When the owner of a robot vacuum lifts out the brush roller to cut hair off it, the bearing at the idle end comes out too. Your part carries that bearing and drops into a pocket of the housing.

The bearing is a shielded 683 ZZ: 3 mm bore, 7 mm outside, 3 mm wide. Take the roller's shoulder, against which its inner ring sits, as zero. The 3 mm pin reaches 4.5 mm beyond it. The pocket's end wall is at 6.3 mm, leaning in to 6.16 mm at the pocket's closed top, and toward the roller 3 mm are free outside the roller's hub, which is 6.8 mm across. The pocket is open below, 12.4 mm wide there and 12.1 mm at its closed top, which lies 6 mm above the axis. Two posts of the guard press up from 6 mm below it.

The roller turns at 1250 rpm; the block stands still. A jam puts about 5 N on this end. Hair and fine dust are everywhere. Yearly need: 100,000.

A 12 mm square fits the pocket's top with a little play and can't turn. It is as high as the space between pocket and posts, so the guard holds it without any screw. I mould it in acetal, because it slides in and out of the pocket many times and should not stick.

The bearing's seat must hold without a reamed bore. I make it 7.2 mm wide with eight small ribs that reach in to 6.9 mm. They crush as the bearing goes in and take up the mould's tolerance. The seat starts 1 mm inside the face, behind a tapered mouth that guides the bearing.

Behind it a 5.4 mm recess gives the pin 0.3 mm of room at its end. The last 1.2 mm are closed, so hair can't come in from outside. The block is 7 mm long and leaves just under 0.3 mm to the pocket's end wall at the bottom and 0.16 mm at the top, where the wall leans in. About 2.4 mm of plastic surround the seat, ample for 5 N.

The model, in CadQuery:

```python
"""Bearing block. z = 0 is its face toward the roller and z runs away from the roller; the roller's shoulder, the brief's zero, is at z = 1."""

import math
import cadquery as cq

DRAFT = 0.6
CRUSH = 0.1
BLOCK = 12
BLOCK_L = 7


def ribbed_seat(d, z0, z1):
    """A moulded seat whose eight crush ribs grip a bearing of this diameter."""
    plane = cq.Workplane("XY", origin=(0, 0, z0))
    ribs = plane.polarArray((d - CRUSH + 1.2) / 2, 0, 360, 8).circle(1.2 / 2).extrude(z1 - z0)
    return plane.circle((d + 0.2) / 2).extrude(z1 - z0).cut(ribs)


outline = cq.Sketch().rect(BLOCK, BLOCK).vertices().fillet(1.5)
block = cq.Workplane("XY").placeSketch(outline).extrude(BLOCK_L, taper=DRAFT)

lead_in = cq.Workplane("XY").circle(7.2 / 2 + math.tan(math.radians(15))).extrude(1, taper=15)
relief = cq.Workplane("XY", origin=(0, 0, 4)).circle(5.4 / 2).extrude(BLOCK_L - 1.2 - 4)

result = (
    block
    .cut(ribbed_seat(7, 1, 4))  # seat of a 683 bearing
    .cut(lead_in)
    .cut(relief)
)
```
